- Holds a small air valve that senses when a manipulator's arm is near its lowest position.
- It spans two upright steel cheeks, 80 mm apart inside.
- Datum: the underside of the arm's link at its lowest, 31.5 degrees below level. The valve stands square to it, 75 mm along the link from its pivot.
- The valve's seat must be 14 mm below the link.
- The valve has an M12 × 1 neck, 10 mm long, a body 20 mm across below the seat, and a panel nut 16 mm across flats and 3 mm high.
- Load: only the plunger's light spring.
- 60 a year.

The load is negligible; the valve's neck sets the thickness. Of its 10 mm, the nut takes 3, so a 6 mm plate leaves 1 mm of thread showing. The top of the plate is then 8 mm from the link and the neck's end 4 mm, so only the plunger is touched.

The plate is 80 mm long to fill the gap between the cheeks, where both ends are welded. Its width of 36 mm leaves 8 mm on each side of the valve's body. One 12.3 mm hole in the middle takes the neck without a thread, so the valve is changed by undoing a nut.

It is laser-cut from S235 and needs no machining. The slope comes from the welding jig, not from the part.

The part in CadQuery (millimetres):

```python
"""Bottom plate, drawn flat.

The origin is the middle of its underside, where the valve seats, 14 mm below the link.
x runs along the link, y from cheek to cheek, and z square to the link and toward it.
"""

import cadquery as cq

CHEEK_GAP = 80
BOTTOM_PLATE = (36, 6)
BUTTON_D = 12

width = BOTTOM_PLATE[0]
height = CHEEK_GAP
thick = BOTTOM_PLATE[1]
corner = 1
hole = BUTTON_D + 0.3

result = (
    cq.Workplane("XY")
    .rect(width, height)
    .extrude(thick)
    .edges("|Z")
    .fillet(corner)
    .faces(">Z")
    .workplane(origin=(0, 0, 0))
    .hole(hole)
)
```
